- Side wall of a box in which air separates dust from steel shot. It must be airtight at 7 kPa below atmosphere.
- All positions are (distance from the work wall, height above the machine's base), in mm.
- Front flange: rear face at distance 202.5. Back sheet: inner face at 518. Roof: underside at 793. Hopper and dust funnel join along height 697.
- A 38 mm square bar crosses the box and runs out through this wall. It fills distances 482 to 520 from height 778 up.
- A return tube, 38 mm outside with a 2 mm wall, meets the outer face at (238, 745) and slopes 35° down as it leaves.
- A vacuum fitting with a 12 mm thread passes through at (410, 735).
- The outer face also carries a stop button's box, 0.2 kg, centred at (320, 745). Nuts hold it on two M5 studs, which are welded onto the face at (281, 745) and (359, 745) and need no holes.
- All joints but those of the fitting and the button's box are permanent. 10 a year.

The neighbours fix the outline, which leaves the sheet, its corner and its two ports to choose. Mild steel S235, 2 mm thick, is enough: over a free height of 96 mm, 7 kPa bends it to about 0.5 × 0.007 × (96/2)² = 8 MPa.

The wall is one flat laser-cut blank, 315.5 by 96 mm. Its upper rear corner is notched by 36 by 15 mm, so the square bar passes through and can be welded along both edges of the notch. Folded flanges would only double the sheet at edges that are welded airtight anyway.

The port for the return tube is 36 mm across. Level with its centre, the tube's 2 mm wall then stands half on the sheet, which supports it for welding. The slanted bore is 41.5 mm high here, so the round port leaves a step of 2.8 mm at top and bottom. The fitting gets a 12.5 mm hole.

CAD program (build123d, mm):

```python
"""Separator right. x is minus the distance from the work wall, y the height above the base; the inner face is z = 0, the outer one z = 2."""

from build123d import *

RUBBER = 3
SQUEEZE = 0.5
PLATE = 6
DUCT_Y = -190
SHEET = 2
RETURN_D = 38
RETURN_AT = (-238, 745)
SEPARATOR_REAR = -520
SHOULDER_Z = 697
ROOF_Z = 793
SEPARATOR_FLANGE_T = 4
DUCT_JOINT = DUCT_Y - PLATE - RUBBER + SQUEEZE
SEPARATOR_FRONT = DUCT_JOINT - SEPARATOR_FLANGE_T
TAP_AT = (-410, 735)
BAR = 38
BAR_Z = 778


def contour(*corners, mode=Mode.ADD):
    """A polygon in the open sketch; a corner's third number is its radius."""
    add(rounded(corners), mode=mode)


def rounded(corners):
    with BuildSketch() as shape:
        Polygon(*[c[:2] for c in corners], align=None)
        for corner in corners:
            if len(corner) > 2:
                fillet(shape.vertices().sort_by_distance(corner[:2])[0], corner[2])
    return shape.sketch


def holes(places, d):
    with Locations(*places):
        Circle(d / 2, mode=Mode.SUBTRACT)


ports = True

rear, notch = SEPARATOR_REAR + SHEET, SEPARATOR_REAR + BAR
with BuildPart() as side:
    with BuildSketch():
        contour((SEPARATOR_FRONT, SHOULDER_Z), (SEPARATOR_FRONT, ROOF_Z), (notch, ROOF_Z), (notch, BAR_Z), (rear, BAR_Z), (rear, SHOULDER_Z))
        if ports:
            holes([TAP_AT], 12.5)
            holes([RETURN_AT], RETURN_D - SHEET)
    extrude(amount=SHEET)

result = side.part
```
